Jaws stick out of the front of a toy ant's head and are among the first things to hit the floor in a 0.9 m fall. They are laid into one half of the head, and the other half then closes over them; no glue or screw is wanted. The head has a slot 2.5 mm thick and 10.5 mm wide. Behind it is a cross pocket, 17.1 mm long and centred on the slot. At its ends it is 2.0 mm from front to back and 2.4 mm thick, and it widens to 2.4 and 2.8 mm at the seam between the halves. The face's surface lies about 4.5 mm ahead of the pocket at the middle, and curves back to about 3 mm at the ends of the slot and 1.5 mm at 8 mm from the middle. Children will pull on the jaws and poke with them, so points must be blunt. Make 200,000 a year.

I make both jaws as one flat piece, since a pair that shares its root needs only one place in the head. It is a 2.4 mm plate of polycarbonate, which bends before it breaks. A flat plate also moulds without slides, parted through its middle.

The root is a tongue 9.8 mm wide that passes through the slot. Behind it a cross bar, 2 mm deep and 17 mm long, fits closely in the ends of the pocket and has 0.2 mm of room on each side at the seam. The bar stands out 3.6 mm beyond the tongue on each side, so the jaws cannot be pulled out while the head is closed.

From a sharp corner polycarbonate can crack in a fall instead of bending, so the four inner corners where the tongue meets the bar and the shoulders have a radius of 0.3 mm. If the tongue filled the slot, the slot's edges would bear on that radius. So I leave 0.35 mm on each side of the tongue: 0.3 mm for the radius, and 0.05 mm for the bar's end play in the pocket, which keeps the jaws in the middle.

In front the plate widens to shoulders just outside the face, then curves into two hooked jaws round an open middle. Their points are rounded in outline by 0.7 mm, and the curved edges by 0.6 mm on both faces, so nothing sharp is left to poke with. The 0.6 mm rounding runs on along the tongue and the front of the bar, where a flat 1.2 mm high is left to bear on the head.

The part in CadQuery (millimetres):

```python
"""Mandibles."""

import cadquery as cq

JAW_T = 2.4
JAW_NECK, JAW_BAR = 4.9, (15.6, 17.6, 8.5)  # half width of the tongue; the cross bar's front, back and half length
ROOT_R = 0.3  # in the tongue's inner corners; the tongue is narrow enough for it to clear the slot's edges


def make_mandibles():
    """Flat, with the tips at x = 0 and the cross bar toward +x."""
    jaw = (
        cq.Workplane("XY")
        .spline([(9.2, 0), (8.6, 2.1), (6.8, 3), (5, 2.3), (4, 0.8)], tangents=[(0, 1), (-0.4, -1)])
        .spline([(2.4, 1.2), (-2.4, -0.2)], includeCurrent=True)
        .spline([(1.5, 3.9), (5, 6.3), (8.5, 7.9), (12.4, 8.3)], includeCurrent=True)
        .lineTo(11.3, JAW_NECK)
        .wire()
        .val()
        .fillet(0.7)
    )
    bar = (
        cq.Workplane("XY")
        .polyline([(11.3, JAW_NECK), (JAW_BAR[0], JAW_NECK), (JAW_BAR[0], JAW_BAR[2]), (JAW_BAR[1], JAW_BAR[2]), (JAW_BAR[1], 0), (9.2, 0)])
        .wire()
        .val()
    )
    half = cq.Face.makeFromWires(cq.Wire.assembleEdges(jaw.Edges() + bar.Edges()))
    outline = half.fuse(half.mirror("XZ")).clean()

    jaws = cq.Workplane("XY").newObject(outline.Faces()).extrude(JAW_T / 2, both=True)
    jaws = jaws.edges("|Z").filter(lambda e: abs(abs(e.Center().y) - JAW_NECK) < 0.01).fillet(ROOT_R)
    return (
        jaws.edges()
        .filter(lambda e: abs(e.Center().z) > 1 and e.geomType() != "LINE")
        .fillet(0.6)  # runs on along the tongue and the bar's front
    )


result = make_mandibles()
```
